Carries the main switch and the charging socket at the rear of a service robot's base, behind a thin plastic skirt that mustn't take their load.

- Datum: top of the steel floor plate, on the centre line, 280 mm behind the robot's middle. y is to the rear, z up.
- Floor plate: M4 threads at x ±30, y -18. Its edge is 3 mm behind the datum at x ±40.
- Switch and socket: 16 mm threaded barrels with 24 mm nuts, axes along y at x ±20, z 53. Their flanges seat at y 0, and the bodies reach 37 mm forward with their plugs.
- Skirt: 24 mm holes on the same axes; its inside is at least 5 mm behind the datum.
- Load: 100 N on a plugged-in connector when someone kicks it.
- Indoors; 30 robots a year, one each.

This is an angle: a foot on the floor plate and an upright for the two barrels. I cut it from 2 mm 5052-H32 aluminium and bend it once, which needs no tool of its own.

The upright's rear face is the seat at y 0, and the foot runs 28 mm forward under the barrels, where there is room for its two screws. The width of 80 mm takes both 24 mm nuts side by side with at least 12 mm between them. It also sets the strength: 100 N at 53 mm height gives 100 × 51 / 53 = 96 MPa at the bend, about half of what this sheet yields at. The top edge is 14 mm above the barrels' axes, just enough for the nuts' corners.

The barrel holes are 16.3 mm and the foot's holes 4.5 mm, so the bracket can be shifted slightly until switch and socket stand centred in the skirt's openings.

The model, in build123d:

```python
"""Port bracket. It holds main switch and charging socket behind their holes in the skirt. Its heel is the origin."""

from build123d import *

LEFT, RIGHT = 1, -1
SIDES = (LEFT, RIGHT)
Y = Vector(0, 1, 0)
Z = Vector(0, 0, 1)


def both(*points):
    """Points and their mirror images in x."""
    return [(side * x, *rest) for side in SIDES for x, *rest in points]


CLEAR = {3: 3.4, 4: 4.5, 5: 5.5, 6: 6.6}  # ISO 273 medium
PORT_D = 16
SHEET = 2
BEND_R = 2.5
CHASSIS_LOW = 66
CHASSIS_T = 5
CHASSIS_TOP = CHASSIS_LOW + CHASSIS_T
PORT_Y, PORT_X, PORT_Z, PORT_SCREWS = 280, 20, 124, both((30, 262))


def rods(starts, way, d, length, mode=Mode.ADD):
    add([Solid.make_cylinder(d / 2, length, Plane(Vector(start), z_dir=way)) for start in starts], mode=mode)


def holes(starts, way, d, depth):
    rods(starts, way, d, depth, Mode.SUBTRACT)


def plane_x(x):
    """Sketches on it are in (y, z), and extrude toward +x."""
    return Plane.YZ.offset(x)


def outline(corners, plane=Plane.XY):
    """A face through corners (u, v), or (u, v, radius) where the corner is round."""
    face = Face(Wire.make_polygon([corner[:2] for corner in corners]))
    for u, v, radius in (corner for corner in corners if len(corner) == 3):
        face = face.fillet_2d(radius, [face.vertices().sort_by_distance((u, v, 0))[0]])
    return plane * (face if face.normal_at().Z > 0 else -face)


def bent(path, plane, t=SHEET, radius=BEND_R):
    """The section of a bent strip: path runs along one face, and the metal lies to its left."""
    points = [Vector(p) for p in path]
    ways = [(b - a).normalized() for a, b in zip(points, points[1:])]
    near, far = [], []
    for p, a, b in zip(points, ways[:1] + ways, ways + ways[-1:]):
        q, turn = p + Z.cross(a + b) * (t / (1 + a.dot(b))), a.cross(b).Z
        radii = [(), ()] if abs(turn) < 1e-6 else [(radius + t,), (radius,)][::1 if turn > 0 else -1]
        near.append((p.X, p.Y, *radii[0]))
        far.append((q.X, q.Y, *radii[1]))
    return outline(near + far[::-1], plane)


with BuildPart() as bracket:
    extrude(bent([(-28, 0), (0, 0), (0, PORT_Z - CHASSIS_TOP + 14)], plane_x(-40)), 80)
    holes([(x, y - PORT_Y, 0) for x, y in PORT_SCREWS], Z, CLEAR[4], SHEET)
    holes(both((PORT_X, 0, PORT_Z - CHASSIS_TOP)), -Y, PORT_D + 0.3, SHEET)

result = bracket.part
```
